Three panel plugs have to stand upright in a motor's connection box, where a robot's harness plugs into them from one side. Two need windows of 14 × 10 mm and have 16 × 12 mm flanges; the third needs 10 × 6 mm and has a 12 × 8 mm flange. Their barbs suit a 1.5 mm panel. The floor of the box has two M4 threads 18 mm apart, and the panel's rear face should stand 11 mm behind their line, which leaves the mating plugs 45 mm of straight room. Above the floor 47 mm are free. Plugging pushes with 30 N on each large plug and 10 N on the small one. The box is dry and warm; 4,000 a year.

With the panel's thickness set by the barbs, the simplest holder is an L of 1.5 mm galvanised sheet, laser cut and bent once. It needs no tool of its own and no further coating.

The windows are stacked, the large ones centred 14 and 27.5 mm above the floor and the small one at 39.5. That leaves 1.5 to 2 mm between flanges, and the upright ends at 46 mm. The foot is 18 mm long with two 4.5 mm holes, and lies on the harness side; the lowest plug passes above the screw heads.

The sheet is 32 mm wide. Its weakest section is at the lowest window's edge, where 18 mm remain. With 30 N on the middle plug, bending there is 30 × 18.5 / 6.75 mm³ = 82 MPa, within what this soft steel takes. Free corners are rounded to 3 mm, to spare hands and leads.

CAD program (CadQuery, mm):

```python
"""Signal bracket."""

import cadquery as cq

CLEAR = {3: 3.4, 4: 4.5, 5: 5.5, 6: 6.6, 8: 9}  # holes for screws, ISO 273
BRACKET_W, BRACKET_T, BRACKET_FOOT, BRACKET_H, BRACKET_HOLES, BRACKET_HOLE_Y, BRACKET_R = 32, 1.5, 18, 46, 18, 11, 3
SIGNAL_PLUG = (14, 10, 3, 2, 4.2)
PTC_PLUG = (10, 6, 2, 1, 4.2)
BRAKE_PLUG_AT = 14
RESOLVER_PLUG_AT = 27.5
PTC_PLUG_AT = 39.5
SIGNAL_WINDOWS = [(SIGNAL_PLUG, BRAKE_PLUG_AT), (SIGNAL_PLUG, RESOLVER_PLUG_AT), (PTC_PLUG, PTC_PLUG_AT)]

bracket = (
    cq.Workplane("YZ")
    .polyline([(0, 0), (BRACKET_FOOT, 0), (BRACKET_FOOT, BRACKET_T), (BRACKET_T, BRACKET_T), (BRACKET_T, BRACKET_H), (0, BRACKET_H)])
    .close()
    .extrude(BRACKET_W / 2, both=True)
    .edges(cq.selectors.NearestToPointSelector((0, BRACKET_T, BRACKET_T)))
    .fillet(BRACKET_T)
    .edges(cq.selectors.NearestToPointSelector((0, 0, 0)))
    .fillet(2 * BRACKET_T)
    .edges("(|Y and >Z) or (|Z and >Y)")
    .fillet(BRACKET_R)
)
holes = (
    cq.Workplane("XY")
    .center(0, BRACKET_HOLE_Y)
    .rarray(BRACKET_HOLES, 1, 2, 1)
    .circle(CLEAR[4] / 2)
    .extrude(BRACKET_T)
)
bracket = bracket.cut(holes)
for plug, at in SIGNAL_WINDOWS:
    bracket = bracket.cut(cq.Workplane("XY").box(plug[0], 2 * BRACKET_T, plug[1]).translate((0, 0, at)))

result = bracket
```
